Task: the wheel that drives one track of a pool robot. A second one, with no shaft in it, carries the other track; both must be the same part.

Axial positions count outward from the track wheel's inner edge.

- Track: 21 mm wide, from 0.5 to 21.5 mm; 3 mm thick; teeth at 10.5 mm pitch, 2.5 mm high. 16 teeth, 140° of wrap, 45 N of tension.
- A hood in the frame, over the wheel, leaves the lugs on the track's outside about 1 mm of room.
- Motor shaft: 12 mm, with two flats 9 mm apart from -18.5 to -3.5 mm.
- Torque 3 N m, 6 N m at peak; 60 rpm, both ways.
- A plain ring in the frame, 29.4 mm at its outer end and slightly narrower inward, ends at -2.8 mm. Another part fills it below -18 mm.
- A 15 x 24 x 5 mm ball bearing on a fixed spigot supports the outer end, from 16 to 21 mm.
- It runs in sandy water without grease.
- 200,000 a year.

The wheel rubs wet in a plastic ring on one side and sits on a ball bearing on the other. Acetal slides well in water and moulds accurately, so it is injection moulded in one piece.

Sixteen grooves lie on a drum 52 mm across. At 6 N m the track pulls 6 / 0.0267 = 224 N, shared by about six teeth. That is far more than the track's 45 N of tension, so the side that runs off goes slack; the hood keeps its teeth from jumping, as they would have to rise 2.5 mm and have only 1 mm. A flange 2.5 mm thick keeps the track off the frame.

The 29 mm hub runs in the ring with about 0.4 mm of play. Its bore has two flats that close inward by the mould's draft, so they wedge on the shaft. At peak torque the flats bear about 20 MPa on average over 14 mm.

The bearing snaps past a small bead into its seat. Hub and drum are hollow, with four thin ribs in each, to keep the walls even. On the idle side the bore simply stays empty.

The model, in CadQuery:

```python
"""Pulley. z = 0 lies on the flange, beside the track."""

import math
import cadquery as cq

DRAFT = 0.6  # degrees, on the deep moulded faces along a pull
LEAN = math.tan(math.radians(DRAFT))
UP, DOWN = (0, 0, 1), (0, 0, -1)
TRACK_Y, TRACK_W, BELT_T, PITCH = 163, 21, 3, 10.5
TOOTH = (5.2, 3, 2.5)
PULLEY_TEETH = 16
PULLEY_R = PULLEY_TEETH * PITCH / math.tau
WHEEL_Y, WHEEL_W = TRACK_Y - 0.5, TRACK_W + 1
WHEEL_STRETCH = 0.8
PULLEY_HUB_D = 29  # runs in the frame's ring, which on the drive side also centres the part below -18
BEARING_D = 24
BEARING_W = 5
BEARING_SUNK = 1.5
PRESS = 0.08
FRAME_Y = 145
DRIVE_D = 12
DRIVE_FLATS = 9


def peg(z, way, d, length):
    """A boss or core pin, d across at its root."""
    return cq.Workplane(obj=cq.Solid.makeCone(d / 2, d / 2 - length * LEAN, length, (0, 0, z), way))


def rib(x0, x1, width, z, way, length):
    """A block that narrows along way."""
    root = cq.Plane(origin=((x0 + x1) / 2, 0, z), xDir=(1, 0, 0), normal=way)
    return cq.Workplane(root).rect(x1 - x0, width).extrude(length, taper=DRAFT)


def lathe(corners):
    """The solid of revolution of an outline in r, z."""
    return cq.Workplane("XZ").polyline(corners).close().revolve(360, (0, 0), (0, 1))


def toothed(pitch_r, teeth, length):
    """A drum with a groove for each of the track's teeth, the first along +x; it narrows upward."""
    tip, (root, top, high) = pitch_r - BELT_T / 2, TOOTH

    def outline(e):
        return [
            (tip - high - 0.3 - e, -top / 2 - 0.3 - e),
            (tip + 1.4, -root / 2 - 0.9 - e),
            (tip + 1.4, root / 2 + 0.9 + e),
            (tip - high - 0.3 - e, top / 2 + 0.3 + e),
        ]

    groove = (
        cq.Workplane("XY")
        .polyline(outline(0)).close()
        .workplane(offset=length)
        .polyline(outline(length * LEAN)).close()
        .loft(ruled=True)
    )
    drum = peg(0, UP, 2 * (tip + WHEEL_STRETCH), length)
    for i in range(teeth):
        drum = drum.cut(groove.rotate((0, 0, 0), (0, 0, 1), i * 360 / teeth))
    return drum


PULLEY_END, PULLEY_HUB = WHEEL_W + 0.5, WHEEL_Y - FRAME_Y

seat, top = (BEARING_D - PRESS) / 2, PULLEY_END - BEARING_SUNK
pulley = (
    cq.Workplane("XY", origin=(0, 0, -2.5))
    .circle(PULLEY_R + 2)
    .extrude(2.5)
    .union(toothed(PULLEY_R, PULLEY_TEETH, PULLEY_END))
    .cut(peg(PULLEY_END, DOWN, 2 * PULLEY_R - 14, PULLEY_END))
    .union(peg(0, UP, BEARING_D + 5.4, PULLEY_END))
)
web = rib(BEARING_D / 2, PULLEY_R - 6, 1.8, 0, UP, PULLEY_END - 2)
for i in range(4):
    pulley = pulley.union(web.rotate((0, 0, 0), (0, 0, 1), 180 / PULLEY_TEETH + i * 90))
pulley = pulley.cut(
    lathe([
        (0, 0),
        (BEARING_D / 2 - 1.5, 0),
        (BEARING_D / 2 - 1.3, top - BEARING_W),
        (seat, top - BEARING_W),
        (seat, top),
        (seat - 0.3, top + 0.2),
        (seat - 0.3, top + 0.5),
        (seat + 0.4, PULLEY_END),
        (0, PULLEY_END),
    ])
)

hub = peg(-2.5, DOWN, PULLEY_HUB_D, PULLEY_HUB - 2.5).cut(
    peg(-PULLEY_HUB, UP, PULLEY_HUB_D - 4.4, PULLEY_HUB - 2.5)
)
pulley = pulley.union(hub).union(peg(-2.5, DOWN, DRIVE_D + 5.6, PULLEY_HUB - 2.5))
web = rib(DRIVE_D / 2 + 1.5, PULLEY_HUB_D / 2 - 1.5, 2, -2.5, DOWN, PULLEY_HUB - 3)
for i in range(4):
    pulley = pulley.union(web.rotate((0, 0, 0), (0, 0, 1), 45 + i * 90))

# the draft wedges the shaft's flats, which carry the torque
socket = (
    cq.Workplane("XY", origin=(0, 0, -PULLEY_HUB))
    .rect(DRIVE_FLATS + 0.22, 20)
    .extrude(PULLEY_HUB - 2.5, taper=DRAFT)
    .intersect(peg(-PULLEY_HUB, UP, DRIVE_D + 0.4, PULLEY_HUB - 2.5))
)

result = pulley.cut(socket)
```
